- Holds the rear end of a cable tube in the middle of a robot's joint drive, so that an encoder disc on the tube runs true.
- Datum: the ends of three M2.5 standoffs, on a 42 mm circle at 0, 120 and 240°.
- Ball bearing on the tube: 20 x 27 x 4 mm, starting at the datum. The tube's length varies by some tenths, so the bearing must be free to move along its axis.
- The bearing's centre may be slightly off the standoffs' centre.
- In some places a cable guide is screwed on behind, by two M3 screws on a 39 mm circle at +75 and -75°.
- A wiring bundle must be tied to it near 0°.
- In other places a flat plate lies 4.7 mm behind the datum.
- Light loads only: the tube's end and the bundle.
- The finished drive, with this part on it, is slid into its housing through a bore that is 57 mm wide at the smallest size.
- 4,800 a year, one kind for all places.

One flat piece can do all of this. I laser-cut the outline from 4 mm 6061-T6 and finish the holes on a mill, where the bearing's bore gets its accuracy.

At 4 mm, it is as thick as the bearing is wide and stays 0.7 mm off the plate behind. The screw heads must not use up that gap, so they sink 2.5 mm into the arms and lie flush.

The 27 mm bore runs straight through without a shoulder, so the bearing can float. For that it must measure 27 H7 (27.000 to 27.021 mm) after anodising, which takes about 0.01 mm off the diameter. A 33 mm hub leaves 3 mm of wall round it. The screw holes are 2.7 mm wide: the spider centres itself on the bearing first and is then tightened.

Three arms, 7 mm wide, reach the standoffs, and two more carry threads for the guide. A small tee beyond the arm at 0° keeps a cable tie from slipping off. Its corners lie 28 mm from the middle, 0.5 mm clear of the housing's bore. Tumbling and anodising leave no sharp edge or bare metal at the wires.

The part in CadQuery (millimetres):

```python
"""Bearing spider. Holds the cable tube true to the encoder board. Its bearing centres it before it is screwed down, and floats along the bore."""

import math
import cadquery as cq

CLEARANCE = {2: 2.4, 2.5: 2.7, 3: 3.4, 6: 6.6}
COUNTERBORE = {2: 4.2, 2.5: 5, 3: 6.5}
GUIDE_CIRCLE, GUIDE_SCREWS = 39, (75, -75)
POST_CIRCLE = 42
POSTS = (0, 120, 240)
TUBE_BEARING = (20, 27, 4)  # 6704
SPIDER_D, SPIDER_ARM, SPIDER, SPIDER_SINK = 33, 7, 4, 2.5
SPIDER_TIE = (27.8, 4, 6.5, 1.5)  # the tee that takes a cable tie: reach, neck, width and length of its head


def circle(d, angles):
    return [(d / 2 * math.cos(math.radians(a)), d / 2 * math.sin(math.radians(a))) for a in angles]


def arms(body, d, angles, width):
    """Round-ended arms from the middle of a body out to a circle."""
    for a in angles:
        arm = (
            cq.Workplane("XY")
            .pushPoints(circle(d / 2, [a]))
            .slot2D(d / 2 + width, width, a)
            .extrude(SPIDER)
        )
        body = body.union(arm)
    return body


def spider_outline():
    reach, neck, head, length = SPIDER_TIE
    outline = cq.Workplane("XY").circle(SPIDER_D / 2).extrude(SPIDER)
    outline = arms(outline, POST_CIRCLE, POSTS, SPIDER_ARM)
    outline = arms(outline, GUIDE_CIRCLE, GUIDE_SCREWS, SPIDER_ARM)
    outline = (
        outline.edges("|Z")
        .filter(lambda e: math.hypot(e.Center().x, e.Center().y) < SPIDER_D / 2 + 0.1)
        .fillet(2)
    )
    tie_neck = cq.Workplane("XY").center(reach / 2, 0).rect(reach, neck).extrude(SPIDER)
    tie_head = cq.Workplane("XY").center(reach - length / 2, 0).rect(length, head).extrude(SPIDER)
    return outline.union(tie_neck).union(tie_head)


spider = (
    spider_outline()
    .faces(">Z").workplane(origin=(0, 0, 0))
    .hole(TUBE_BEARING[1])
    .faces("<Z").edges("%CIRCLE")
    .filter(lambda e: abs(e.radius() - TUBE_BEARING[1] / 2) < 0.01)
    .chamfer(0.3)
)
spider = (
    spider.faces(">Z").workplane(origin=(0, 0, 0))
    .pushPoints(circle(POST_CIRCLE, POSTS))
    .cboreHole(CLEARANCE[2.5], COUNTERBORE[2.5], SPIDER_SINK)
)
spider = (
    spider.faces(">Z").workplane(origin=(0, 0, 0))
    .pushPoints(circle(GUIDE_CIRCLE, GUIDE_SCREWS))
    .hole(3)
)

result = spider
```
